Bottom half of a 44 g indoor camera quadcopter, 100,000 a year. Millimetres from the floor point midway between the rotors; z up, nose toward -y.

- Four motors, 7 across, stand at x, y = ±29, feet at z 5.3. Each lifts 0.17 N, twists 1.03 mN m, needs cooling air and sends two 0.5 leads inward.
- The top half meets it at z 17, rising to 19 amidships. Its outward tabs reach 7.05 from the motor axes, z 17 to 17.9. Its screw bosses end at z 14.2, 24 out along the diagonals and 0.6 toward nose or tail, for 1.4 x 6 screws from below.
- A battery drawer 23.2 wide enters at the tail on z 7.1. Its barbs reach x ±12.2 at y 20.3.
- The drawer's roof rests at z 16.3, with screws at (±9.2, -17).
- Camera bezel: 8 wide, axis z 14.1, ears at y -27.7.
- Warm video board: underside z 5.5.
- Rubber feet: 2.4 stems under the motors.
- Propellers: clockwise from above at front left (+x) and rear right, anticlockwise at the other two. Clockwise blades carry 1.4 pips underneath, to be matched by one under each of their arms.
- Flat drop: 32 mJ a foot.

The shell has to hold every other piece in place and take landings, so it is one ABS injection moulding with 1 mm walls. Channel-shaped arms become closed boxes once the top is on.

Each pod has three ribs on a 6.91 circle, 0.09 tight on the can, with ledges at z 5.3. The torque needs only 1.03 / 3.5 = 0.3 N of friction there. A 1.3 wide groove lets the leads past the can's foot. Two slots in each keel let out the cooling air.

Outside each pod a loop on two legs, 1.3 wide, catches the tab by 0.35. The pod's wall is open behind the legs so that they can spring, and the mould's core forms those openings without slides.

Inside, rails at z 7.1 carry the drawer, and square jambs stand just behind its barbs. Bosses and brackets support the roof at z 16.3. Ribs in the nose form grooves for the bezel. Twelve slots in the belly, under and behind the video board, let air reach it.

The pips that match the clockwise propellers can't be seen as drawn. At 19.5 out along the arms they lie at x ±13.5, but the hull's side there stands at about x ±14.2 and buries them. PIP_ARM_X must become 30.7, midway between the two slots of a keel, where 4.8 - 2.8 = 2.0 of keel is free for a pip 1.5 across at its root.

CAD program (CadQuery, mm):

```python
"""Lower shell."""

import math
import cadquery as cq


def turn(angle):
    """A turn about z."""
    return cq.Location((0, 0, 0), (0, 0, 1), angle)


WALL = 1
RIB = 1.2  # free-standing ribs and ears
DRAFT = 1
PLAY, LEAD_IN = 0.1, 0.3
SPACING = 58
ARM_ANGLE = 45
ARM_LENGTH = SPACING / 2 / math.cos(math.radians(ARM_ANGLE))
ARM = turn(ARM_ANGLE)
POD = ARM * cq.Location((ARM_LENGTH, 0, 0))
ROTORS = {"front left": ((1, -1), -1, 67), "front right": ((-1, -1), 1, 124), "rear right": ((-1, 1), -1, 9), "rear left": ((1, 1), 1, 133)}
CLOCKWISE = [name for name in ROTORS if ROTORS[name][1] == -1]
PIP_D = 1.4
PIP_HEIGHT = 0.3
PIP_ARM_X = 19.5
SEAM_Z, SEAM_Y = 17, 22  # the seam of the shells at pods, nose and tail, and where it starts to rise
HUMP_Z, HUMP_Y = 19, 7  # the seam amidships
SEAM_PLAN = (-31.2, (13.9, -26.9), 15.2, (13.8, 23), 3)
CHINE_Z, CHINE_PLAN = 9.7, (-30.1, (12.9, -24.6), 14.4, (13.6, 22.4), 3)
BELLY_Z, BELLY_PLAN = 3, (-17, (11.8, -12.5), 12.8, (12, 20.5), 3)
CHINE_FILLET = 1.1
TAIL_Y = SEAM_PLAN[3][1]
ARM_ROWS = ((12, -6.4, 5.3, -1.6, 3, 20.4, 22.5, 20), (38, -2.9, 3.1, -1.4, 2.4, 17.7, 19, 18))
KEEL_Z = 11.5
ARM_RIB_X, ARM_RIB_Z = 30.5, 14.5
OUTLET_XS, OUTLET_Y, OUTLET_LENGTH, OUTLET_WIDTH = (28.3, 33.1), 0.4, 2.8, 2  # slots in the keel let out the air that has cooled a motor
POD_Z = 1.7
POD_BOTTOM_R, POD_MID_R, POD_R, POD_FILLET = 3.9, 5.45, 6.65, 1.1
SLEEVE_Z = 26.5
LOOP_R, LOOP_Z, LOOP_TOP_Z, LOOP_ANGLE = 6.7, 12, 19.1, 65
LEG_WIDTH, LEG_ROOT_Z, LEG_RELIEF = 1.3, 14.1, 0.15  # so that they spring
LEG_BLEND = ((0.03, 1.2), (0.15, 0.6), (0.45, 0.2), (0.9, 0))  # way in and height of the blend behind a leg's root
TAB_HEIGHT = 0.9
TAB_PLAY = 0.2
SILL_Z = SEAM_Z + TAB_HEIGHT + TAB_PLAY
MOTOR_RIB_ANGLES, MOTOR_RIB_Z, MOTOR_GRIP = (0, 115, 245), 14, 0.09
GROOVE_WIDTH, GROOVE_R = 1.3, 4.1
MOTOR_D = 7
MOTOR_LENGTH = 20
MOTOR_PLAY = 0.2  # between a motor and the top half's cap over it
MOTOR_Z = SLEEVE_Z - WALL - MOTOR_PLAY - MOTOR_LENGTH
FOOT_STEM_D = 2.4
LENS_Z = 14.1
BEZEL_Y = -31.3
BEZEL_D = 8
BEZEL_PLATE = 3
BEZEL_EAR = 1.1
CAMERA_SIDE = 5.2
CAMERA_DEPTH = 2.6
CAMERA_Y = BEZEL_Y + BEZEL_PLATE + RIB
BEZEL_STAY = 3.4  # ribs behind the ears
CELL_WIDTH = 20
CELL_THICK = 7.5
CELL_PLAY, CELL_SWELL, TRAY_WALL = 0.5, 0.7, 1.1
TRAY_X = CELL_WIDTH / 2 + CELL_PLAY + TRAY_WALL
TRAY_Z = 7.1
TRAY_PLAY = 0.15
CELL_Z = TRAY_Z + WALL
BAY_X, BAY_Z = TRAY_X + TRAY_PLAY, CELL_Z + CELL_THICK + CELL_SWELL
CATCH_Y = 20.3
RAIL_X, KEY_Y, BRACKET_YS, BRACKET_LENGTH, JAMB_Z = 9.2, -4, (4, 14.5), 3, 15
HOLDER_OUTLINE = ((6, -17.5), (7.5, -19), (11.2, -19), (12.6, -13), (12.6, 15.4), (8.3, 17.7), (8.3, TAIL_Y))  # left half of the drawer's roof
HOLDER_TOP_Z, HOLDER_KEY = BAY_Z + WALL, 0.6
BOARD_THICK = 0.8
BOARD_Z = HOLDER_TOP_Z + 0.3
BOARD_TOP_Z = BOARD_Z + BOARD_THICK
BOARD_SCREW = (9.2, -17)
SHIELD_Y = -0.6
VENT_COUNT, VENT_PITCH, VENT_WIDTH, VENT_LENGTH, VENT_YS = 6, 2.7, 1.5, (11.5, 7), (SHIELD_Y, 14)
SCREW_LENGTH = 6
PILOT_D, CLEAR_D, WELL_D, BOSS_D = 1.1, 1.6, 3.1, 3.1
SHELL_SCREW, SHELL_SEAT_Z, SHELL_BOSS_Z = (24, 0.6), 13, 14.2
BOSS_STAY, TIP_ROOM = 5, 0.7
SHELL_SCREW_PLACE = ARM * cq.Location((*SHELL_SCREW, 0))
BOARD_SCREW_PLACE = cq.Location((*BOARD_SCREW, 0))


def group(shapes):
    """Several shapes on one stack."""
    return cq.Workplane().newObject(shapes)


def four(shape):
    """A feature of the rear left corner, at all four corners."""
    pair = both(shape)
    return pair + [s.mirror("XZ") for s in pair]


def whole(half):
    """The corners of a symmetric outline, from those of one half."""
    return [*half, *[(-x, y) for x, y in reversed(half)]]


def plan(sizes, inset=0):
    """A body outline with a bowed nose, bowed sides and a straight tail."""
    nose, (fx, fy), half, (tx, ty), radius = sizes
    nose, fx, fy, half, tx, ty = nose + inset, fx - inset, fy + inset * 0.8, half - inset, tx - inset, ty - inset
    outline = (
        cq.Workplane()
        .moveTo(-fx, fy)
        .threePointArc((0, nose), (fx, fy))
        .threePointArc((half, -2), (tx, ty))
        .lineTo(-tx, ty)
        .threePointArc((-half, -2), (-fx, fy))
        .close()
        .val()
    )
    return outline.fillet2D(radius - inset, outline.Vertices())


def under_seam():
    """All that lies under the seam of the two shells."""
    half = [(60, -20), (60, SEAM_Z), (SEAM_Y, SEAM_Z), (HUMP_Y, HUMP_Z)]
    return cq.Workplane("YZ").polyline(whole(half)).close().extrude(60, both=True)


def sector(profile, angle):
    """A radial profile swept through an angle whose middle is on x."""
    wedge = cq.Workplane("XZ").polyline(profile).close().revolve(angle, (0, 0, 0), (0, 1, 0))
    return wedge.val().moved(turn(-angle / 2))


def pod_sector(profile, angle):
    """The same on the outer side of a pod."""
    return sector(profile, angle).moved(POD)


def lower_pod(inset=0):
    """The tapering cup that holds a motor."""
    bottom_r, mid_r, top_r = POD_BOTTOM_R - inset * 0.8, POD_MID_R - inset * 1.02, POD_R - inset * 1.02
    profile = (
        cq.Sketch()
        .arc((bottom_r, POD_Z + inset), (mid_r, (POD_Z + SEAM_Z) / 2), (top_r, SEAM_Z))
        .segment((top_r, SEAM_Z + 3))
        .segment((0, SEAM_Z + 3))
        .segment((0, POD_Z + inset))
        .close()
        .assemble()
        .vertices("<Y and (not <X)")
        .fillet(POD_FILLET - inset * 0.8)
    )
    return cq.Workplane("XZ").placeSketch(profile).revolve(360, (0, 0, 0), (0, 1, 0)).val().moved(POD)


def lower_arm(inset=0):
    """The keeled channel from the hull to a pod."""
    sections = []
    for x, inner, outer, keel_in, keel_out, *_ in ARM_ROWS:
        corners = [(keel_in + inset * 0.5, KEEL_Z + inset), (keel_out - inset * 0.8, KEEL_Z + inset), (outer - inset * 1.05, SEAM_Z), (outer - inset * 1.05, HUMP_Z + 1),
                   (inner + inset * 1.2, HUMP_Z + 1), (inner + inset * 1.2, SEAM_Z)]
        sections.append(cq.Wire.makePolygon([cq.Vector(x, y, z) for y, z in corners], close=True))
    return cq.Solid.makeLoft(sections, True).moved(ARM)


def lower_skin(inset=0):
    """Hull, arms and pods as one solid that reaches past the seam; with an inset, the room inside them."""
    chin = inset * 0.4
    sections = [(BELLY_Z + inset, plan(BELLY_PLAN, inset * 0.75)), (CHINE_Z + chin, plan(CHINE_PLAN, inset * 1.1)),
                (SEAM_Z, plan(SEAM_PLAN, inset)), (HUMP_Z + 1.5, plan(SEAM_PLAN, inset))]
    hull = cq.Solid.makeLoft([outline.moved(cq.Location((0, 0, z))) for z, outline in sections], True)
    chine = cq.selectors.BoxSelector((-60, -60, CHINE_Z - 0.1), (60, 60, CHINE_Z + chin + 0.1))
    return (
        cq.Workplane(obj=hull)
        .edges("<Z").fillet(CHINE_FILLET - inset)
        .edges(chine).fillet(CHINE_FILLET - inset)
        .union(group(four(lower_arm(inset))))
        .union(group(four(lower_pod(inset))))
    )


def bezel_notch():
    """The opening for the bezel in the nose."""
    r = BEZEL_D / 2 + PLAY
    return (
        cq.Workplane("XZ", origin=(0, CAMERA_Y + 0.05, 0))
        .moveTo(-r, LENS_Z + 5)
        .lineTo(-r, LENS_Z)
        .threePointArc((0, LENS_Z - r), (r, LENS_Z))
        .lineTo(r, LENS_Z + 5)
        .close()
        .extrude(BEZEL_PLATE + RIB + 2)
        .val()
    )


def battery_mouth():
    """The opening for the battery tray in the tail."""
    top = SEAM_Z + 2
    corners = whole([(BAY_X, TRAY_Z), (BAY_X + (top - TRAY_Z) * math.tan(math.radians(DRAFT * 0.6)), top)])
    return cq.Workplane("XZ", origin=(0, TAIL_Y - 6, 0)).polyline(corners).close().extrude(-10).val()


def at_legs(profile, relief=0):
    """A radial profile at both legs of all four latch loops."""
    leg = sector(profile, LOOP_ANGLE / 2).intersect(rib(POD_R, 0, 6, LEG_WIDTH + 2 * relief, LOOP_TOP_Z + 1, LOOP_Z - 1))
    return [s for side in (1, -1) for s in four(leg.moved(POD * turn(side * LOOP_ANGLE / 2)))]


def leg_slots():
    """The pod's wall is open behind each leg, so that the leg can spring."""
    return at_legs([(POD_R - 2, LEG_ROOT_Z), (LOOP_R, LEG_ROOT_Z), (LOOP_R, SEAM_Z + 0.1), (POD_R - 2, SEAM_Z + 0.1)], LEG_RELIEF)


def post(d, z0, z1, draft=DRAFT):
    """A drafted boss or pin that is d across at z1 and wider at z0."""
    foot_r = d / 2 + abs(z1 - z0) * math.tan(math.radians(draft))
    profile = [(0, z0), (foot_r, z0), (d / 2, z1), (0, z1)]
    return cq.Workplane("XZ").polyline(profile).close().revolve(360, (0, 0, 0), (0, 1, 0)).val()


def pilot_hole(mouth, floor):
    """A drafted blind hole with a lead-in, for a thread-forming screw."""
    way, r = math.copysign(1, floor - mouth), PILOT_D / 2
    profile = [(0, mouth), (r + 0.8 * LEAD_IN, mouth), (r + 0.01, mouth + way * LEAD_IN), (r - 0.03, floor), (0, floor)]
    return cq.Workplane("XZ").polyline(profile).close().revolve(360, (0, 0, 0), (0, 1, 0)).val()


def rib(x, y, length, thick, z0, z1):
    """A drafted rib along x that is length by thick at z1 and wider at z0."""
    grow = 2 * abs(z1 - z0) * math.tan(math.radians(DRAFT * 0.6))
    return (
        cq.Workplane("XY", origin=(x, y, z0))
        .rect(length + grow, thick + grow)
        .workplane(offset=z1 - z0)
        .rect(length, thick)
        .loft(ruled=True)
        .val()
    )


def both(shape):
    return [shape, shape.mirror("YZ")]


def pod_ribs():
    """Three ribs that grip a motor, each with a lead-in and a ledge."""
    grip = (MOTOR_D - MOTOR_GRIP) / 2
    profile = [(grip - 0.9, POD_Z), (POD_R, POD_Z), (POD_R, MOTOR_RIB_Z), (grip + 0.6, MOTOR_RIB_Z), (grip, MOTOR_RIB_Z - 1.5), (grip, MOTOR_Z), (grip - 0.8, MOTOR_Z)]
    ribs = (
        cq.Workplane("XZ")
        .polyline(profile)
        .close()
        .extrude(WALL, both=True)
        .intersect(rib(POD_R / 2, 0, POD_R + 1, WALL - 0.1, POD_Z, MOTOR_RIB_Z))
        .val()
    )
    return [ribs.moved(POD * turn(angle)) for angle in MOTOR_RIB_ANGLES]


def lead_groove():
    """The way for a motor's leads past the foot of its can."""
    profile = [(-2, MOTOR_Z - 2.1), (0.6 - GROOVE_R, MOTOR_Z - 1.5), (-GROOVE_R, MOTOR_Z - 0.3), (-GROOVE_R - 0.1, KEEL_Z), (-2, KEEL_Z)]
    return cq.Workplane("XZ").polyline(profile).close().extrude(GROOVE_WIDTH / 2, both=True).val().moved(POD)


def lower_fittings():
    """Ribs, rails and bosses that stand inside the lower shell."""
    floor, ear_y, boss_y, bracket_x = BELLY_Z + WALL / 2, BEZEL_Y + BEZEL_PLATE, BOARD_SCREW[1], BAY_X + PLAY + BRACKET_LENGTH / 2
    corner = [*pod_ribs(), rib(ARM_RIB_X, 0, RIB, 10, KEEL_Z, ARM_RIB_Z).moved(ARM), post(WELL_D + 2 * WALL, KEEL_Z, SHELL_BOSS_Z).moved(SHELL_SCREW_PLACE)]
    side = [rib(RAIL_X, (boss_y + TAIL_Y) / 2, RIB, TAIL_Y - boss_y, floor, TRAY_Z),
            post(BOSS_D, floor, BAY_Z, DRAFT * 0.6).moved(BOARD_SCREW_PLACE),  # also the tray's stop
            rib(BOARD_SCREW[0], boss_y - BOSS_STAY / 2, RIB, BOSS_STAY, floor, BAY_Z - 1.5),
            rib(BAY_X + 1, CATCH_Y + PLAY + 2, 4, 4, TRAY_Z - 0.5, JAMB_Z),  # the jamb that a barb of the tray catches behind
            rib(HOLDER_OUTLINE[3][0] - HOLDER_KEY + 2 * PLAY + BRACKET_LENGTH / 2, KEY_Y, BRACKET_LENGTH, RIB, BAY_Z, HOLDER_TOP_Z),  # locates the drawer's roof
            rib((BEZEL_D + BEZEL_EAR) / 2, CAMERA_Y + 1.5 * PLAY + BEZEL_STAY / 2, RIB, BEZEL_STAY, CHINE_Z - 3, SEAM_Z - 0.4),
            rib((BEZEL_D + RIB) / 2 - 0.1, ear_y - 1.5 - 1.5 * PLAY, RIB + 0.2, 3, CHINE_Z - 3, SEAM_Z - 0.2)]
    side += [rib(bracket_x, y, BRACKET_LENGTH, RIB, floor, BAY_Z) for y in (KEY_Y, *BRACKET_YS)]
    cradle = rib(0, CAMERA_Y + CAMERA_DEPTH / 2, CAMERA_SIDE - 1, RIB, CHINE_Z - 3, LENS_Z - CAMERA_SIDE / 2)
    return [s for c in corner for s in four(c)] + [s for c in side for s in both(c)] + [cradle]


def screw_wells():
    """Counterbores for the four shell screws."""
    return four(post(WELL_D, KEEL_Z - 1, SHELL_SEAT_Z).moved(SHELL_SCREW_PLACE))


def make_lower_shell():
    room = lower_skin(WALL).cut(group(lower_fittings())).union(group(four(lead_groove())))
    shell = lower_skin().intersect(under_seam())

    # latch loops
    shell = shell.cut(group(leg_slots()))
    outer, root_r = LOOP_R + WALL, POD_MID_R - 0.05
    bar = [(outer - 0.02, SILL_Z), (outer - 0.05, LOOP_TOP_Z), (LOOP_R + LEAD_IN, LOOP_TOP_Z), (LOOP_R + 0.01, LOOP_TOP_Z - 0.5), (LOOP_R, SILL_Z)]
    blend = [(LOOP_R - inward, LEG_ROOT_Z + up) for inward, up in LEG_BLEND]
    legs = at_legs([(root_r, LOOP_Z), (outer - 0.1, LEG_ROOT_Z + 0.2), (outer, SEAM_Z), *bar, *blend, (root_r, LEG_ROOT_Z)])
    shell = shell.union(group(legs)).union(group(four(pod_sector(bar, LOOP_ANGLE))))

    shell = (
        shell.cut(room)
        .cut(group([bezel_notch(), battery_mouth(), *screw_wells()]))
        .cut(group(four(post(CLEAR_D, SHELL_BOSS_Z + 0.1, SHELL_SEAT_Z - 0.1, 0).moved(SHELL_SCREW_PLACE))))
        .cut(group(four(post(FOOT_STEM_D, POD_Z + WALL + 0.1, POD_Z - 0.1, 0).moved(POD))))
        .cut(group(both(pilot_hole(BAY_Z, BOARD_TOP_Z - SCREW_LENGTH - TIP_ROOM).moved(BOARD_SCREW_PLACE))))
    )

    # cooling slots under and behind the video board
    for y, length in zip(VENT_YS, VENT_LENGTH):
        shell = shell.cut(
            cq.Workplane("XY", origin=(0, y, BELLY_Z))
            .rarray(VENT_PITCH, 1, VENT_COUNT, 1)
            .slot2D(length, VENT_WIDTH, 90)
            .extrude(WALL + 0.1, both=True)
        )

    # air outlets
    outlet = cq.Workplane().box(OUTLET_LENGTH, OUTLET_WIDTH, 2 * (WALL + 0.1)).edges("|Z").fillet(0.5).val()
    shell = shell.cut(group([s for x in OUTLET_XS for s in four(outlet.moved(ARM * cq.Location((x, OUTLET_Y, KEEL_Z))))]))

    pip = post(PIP_D, WALL / 4, -PIP_HEIGHT, 10)
    return shell.union(group([pip.moved(cq.Location(on_arm(name, PIP_ARM_X, OUTLET_Y, KEEL_Z))) for name in CLOCKWISE]))


def on_arm(name, along, across, z):
    """A point given on one arm's own axes."""
    sx, sy = ROTORS[name][0]
    x, y, _ = (ARM * cq.Location((along, across, z))).toTuple()[0]
    return (sx * x, sy * y, z)


result = make_lower_shell()
```
